The jointed tail of a pool toy is packed loose, and a parent fits it with one screw. This part joins it to the body and carries the tail's first hinge. Datum: the hinge's axis, x aft, z up from the tail's underside.

- The body ends at x -4.5. Its mouth is gabled, 10 mm wide and 10.5 high from z 1.5, and goes in to x -7.4.
- Behind the mouth, a passage 7.8 mm wide runs from z 1.5 to 6.0, past a rib at x -15.
- A 2 mm screw comes up through the passage at x -10.
- Moulding gates stand up to 0.4 mm proud of the body's end face, on the right, outside the mouth.
- The first link's tongue is 5.4 mm round, from z 1.8 to 10.55. It swings 25 degrees each way on a 2 x 12 mm grooved pin, fixed in this part. At the hinge the link is 14.6 mm wide and 14.2 high. Above and below the tongue it has round room for lugs, 5.9 mm across, and its front faces fall back 5 degrees to each side.
- Loads: 5 N pull; 1.2 N upward, 181 mm aft.
- Brown; 50,000 a year.

One ABS moulding serves as plug and fork. A gabled collar fills the mouth with 0.1 mm of play and stops the tail from rolling. A flat tang, 7.6 mm wide and 4.4 high, reaches on through the passage to x -16.6, and the screw passes through it in a 2.2 mm hole. Collar and tang together resist tilting. Even if the whole moment reached the screw hole, 1.2 N x 191 mm on 17 mm3 is 13 MPa.

The shoulder meets the body's end face, but on the right it is set back by 0.45 mm, so the cut gates don't hold it off.

The fork's gap runs from z 1.65 to 10.7, which gives the tongue 0.15 mm above and below. The pin is pressed in from below into a 1.96 mm hole. The shoulders beside the fork are raked so that the link meets them at 25 degrees.

Two slides form the fork, and two pockets from below thin out the plug. It is sprayed brown.

The part in build123d (millimetres):

```python
"""Tail plug. Its origin is the first hinge. The tail comes off for packing with one screw."""

import math
from build123d import *

DRAFT = 1
WING = [(0, 0, 26.5, 162, 28, 19, 8, 6), (9, 0, 26.5, 160.5, 28, 19, 7.5, 6), (16, 2, 26.5, 157, 28, 18, 6, 6),
        (25, 9.5, 27, 149, 27.5, 13, 4.5, 6), (34, 19.5, 28, 140.5, 26, 7.5, 3.5, 6.5), (45, 30.5, 30.5, 131.5, 24.5, 4, 3.5, 7.5),
        (60, 42, 36.5, 120.5, 23, 3, 3.5, 8.5), (70, 49.5, 43.5, 114.5, 22.5, 3, 3, 8), (80, 57, 49, 109, 23, 3, 3, 7),
        (90, 64.5, 52.5, 104.5, 24.5, 3, 3, 6), (100, 71.5, 53.5, 100.5, 27.5, 3, 3, 5.5), (110, 77.5, 50.5, 97.5, 31.5, 3, 3, 5),
        (120, 83.5, 44, 95.5, 35, 3, 3, 4.5), (128, 87.5, 37, 94.5, 36, 2.5, 2.5, 3)]
STUB = (151, 165.5, 7.2, 12.8, 5.5)  # tail stub: from x, to x, half width, height above and below the seam
STUB_Z = WING[0][4]
SCREW_D = 2
PILOT = 1.6
FLOOR = 1.2  # under a screw's head, and behind a blind hole
TAIL_SCREW = (160, 0, STUB_Z - FLOOR)  # closes the stub, and goes through the tail plug's tang
TAIL_X, TAIL_Z = 170, 26.5  # the hinge in the body's frame, which the stub, screw, collar, tang and cores are given in; the seam, where the body's back and belly meet, is at STUB_Z
LINK_W = [7.3, 6.9, 6.4, 5.9, 5.4, 5, 4.6]  # half width at each hinge
LINK_H = [14.2, 12.4, 10.8, 9.4, 8.4, 7.7, 7.2]
SWINGS = [25, 30, 30, 35, 35, 35, 35]  # each way
CHINE = 1.8  # a link's widest line, and the underside of its tongue
FRONT_RELIEF = 5
KNUCKLE, KNUCKLE_PLAY, LUG_PLAY = 2.7, 0.25, 0.15
KNUCKLE_ROOM = 2 * (KNUCKLE + KNUCKLE_PLAY)
PIN_D = 2
PIN_L = [12, 10, 8, 8, 6, 6, 6]
PIN_IN = 1.3
PIN_PRESS = 0.04  # the hole is so much narrower than the pin, whose grooves stand 0.07 proud
COLLAR, TANG, SPIGOT_PLAY = (162.6, 4.9, 10.4), (153.4, 3.8, 4.4), 0.1  # from x, half width, height above the seam
GATE_RELIEF = 0.45  # the plug's shoulder clears the cut gates of back and belly on its right flank
SPIGOT_CORES = [(154.8, 157.4, 2.2, 2, 2.9), (163.9, 165.4, 3, 1.1, 8.8)]  # from below: from x, to x, half width at mouth and end, depth
GABLE = [(1, 0), (0.99, 0.12), (0.93, 0.24), (0.55, 0.8), (0.42, 1), (0, 1)]  # half sections, as shares of width and height
SOLE = [(1, 0), (0.99, 0.35), (0.93, 0.8), (0.75, 1), (0.4, 1), (0, 1)]
SIDES = (-1, 1)


def bspline(poles):
    inner = range(1, len(poles) - 3)
    return Edge.make_bspline(poles, [0] * 4 + list(inner) + [len(poles) - 3] * 4, 3)


def post(x, y, root, end, d, draft=DRAFT):
    """A boss or core pin along z, d across at its free end."""
    plane = Plane((x, y, root), x_dir=(1, 0, 0), z_dir=(0, 0, end - root))
    tall = abs(end - root)
    return Solid.make_cone(d / 2 + tall * math.tan(math.radians(draft)), d / 2, tall, plane) if draft else Solid.make_cylinder(d / 2, tall, plane)


def bore(x, y, z0, z1, d):
    return post(x, y, z0, z1, d, 0)


def pilot(x, y, mouth, end, d=PILOT, draft=0.6):
    """A blind hole with a lead-in at its mouth, d across at half its depth."""
    narrow = d - abs(end - mouth) * math.tan(math.radians(draft))
    return [post(x, y, mouth, end, narrow, draft), post(x, y, mouth, mouth + math.copysign(0.4, end - mouth), d - 0.2, 40)]


def arch(x, half, z, high, shape, lean=0.0):
    """An open half section across x, standing on (or hanging from) level z."""
    right = [(x - lean * abs(high) * h, half * w, z + high * h) for w, h in shape]
    return bspline(right + [(px, -py, pz) for px, py, pz in right[-2::-1]])


def shut(edge):
    return Wire([edge, Edge.make_line(edge @ 1, edge @ 0)])


def collar(x0, x1, grow=0.0):
    """The gabled prism of the tail plug's collar, from just under the seam; grown, the stub's mouth."""
    _, half, high = COLLAR
    return Solid.make_loft([shut(arch(x, half + grow, STUB_Z - 1, high + 1 + grow, GABLE, lean)) for x, lean in ((x0, -0.02), (x1, 0))], ruled=True)


def link_section(x, half, high):
    return Wire([arch(x, half, CHINE, high - CHINE, GABLE), arch(x, half, CHINE, -CHINE, SOLE)])


def hinge_plan(front=None, rear=None, swing=FRONT_RELIEF):
    """The plan between two hinges: a round knuckle at each, and faces that meet the neighbour's at the end of the swing."""
    reach = 12
    relief, rake = (reach * math.tan(math.radians(angle)) for angle in (FRONT_RELIEF, swing - FRONT_RELIEF))
    nose = [(-30, reach), (-30, -reach)] if front is None else [(front + relief, reach), (front, 0), (front + relief, -reach)]
    heel = [(60, -reach), (60, reach)] if rear is None else [(rear - rake, -reach), (rear, 0), (rear - rake, reach)]
    with BuildPart() as plan:
        with BuildSketch(Plane.XY.offset(CHINE)) as outline:
            Polygon(*nose, *heel, align=None)
            with Locations(*[(x, 0) for x in (front, rear) if x is not None]):
                Circle(KNUCKLE)
        extrude(outline.sketch, 20, taper=0.6)
        extrude(outline.sketch, -8, taper=0.6)
    return plan.part


def fork_gap(k, x, side, reach=10):
    """Half the gap between the lugs at hinge k, as the side core that forms it."""
    low, high = CHINE - LUG_PLAY, PIN_L[k] - PIN_IN
    ends = [Wire.make_rect(KNUCKLE_ROOM + 2 * g, high - low + 2 * g, Plane((x, y, (low + high) / 2), x_dir=(1, 0, 0), z_dir=(0, 1, 0))) for y, g in ((0, 0), (side * reach, reach / 100))]
    return Solid.make_loft(ends, ruled=True)


def pin_seat(k, x):
    return pilot(x, 0, 0, PIN_L[k] + 0.1, PIN_D - PIN_PRESS, 0)


def fork_cuts(k, x):
    return [*(fork_gap(k, x, s) for s in SIDES), *pin_seat(k, x)]


def spigot_cores(grow=0.0):
    cores = []
    for x0, x1, mouth, end, depth in SPIGOT_CORES:
        rows = ((x1 - x0, mouth, -0.5), (x1 - x0 - depth / 30, end, depth + grow))
        ends = [Wire.make_rect(long + 2 * grow, 2 * (half + grow), Plane(((x0 + x1) / 2 - TAIL_X, 0, STUB_Z - TAIL_Z + z))) for long, half, z in rows]
        cores.append(Solid.make_loft(ends, ruled=True))
    return cores


face, sole = STUB[1] + SPIGOT_PLAY / 2 - TAIL_X, STUB_Z + SPIGOT_PLAY / 2 - TAIL_Z
nose, half, high = TANG[0] - TAIL_X, *TANG[1:]
with BuildPart() as spigot:
    add(collar(COLLAR[0], STUB[1] + 1).translate((-TAIL_X, 0, -TAIL_Z)))
    split(bisect_by=Plane.XY.offset(sole))
    with BuildSketch(Plane.XY.offset(sole)):
        Polygon((face, half), (nose + 0.8, half), (nose, half - 0.8), (nose, 0.8 - half), (nose + 0.8, -half), (face, -half), align=None)
    extrude(amount=high, taper=0.6)
    chamfer(spigot.faces().sort_by(Axis.X)[0].edges().sort_by(Axis.Z)[-1], 0.6)
    add([bore(TAIL_SCREW[0] - TAIL_X, 0, 0, 10, SCREW_D + 0.2), *spigot_cores()], mode=Mode.SUBTRACT)
with BuildPart() as plug:
    add(Solid.make_loft([link_section(x, LINK_W[0], LINK_H[0]) for x in (face - 1, 3)], ruled=True))
    add(hinge_plan(None, 0, SWINGS[0]), mode=Mode.INTERSECT)
    split(bisect_by=Plane((face, 0, 0), z_dir=(1, 0, -0.012)))
    with BuildSketch():
        with Locations((face + GATE_RELIEF, COLLAR[1] + SPIGOT_PLAY)):
            Rectangle(2, LINK_W[0], align=(Align.MAX, Align.MIN))
    extrude(amount=LINK_H[0], taper=-0.6, mode=Mode.SUBTRACT)
    add(spigot.part)
    add(fork_cuts(0, 0), mode=Mode.SUBTRACT)

result = plug.part
```
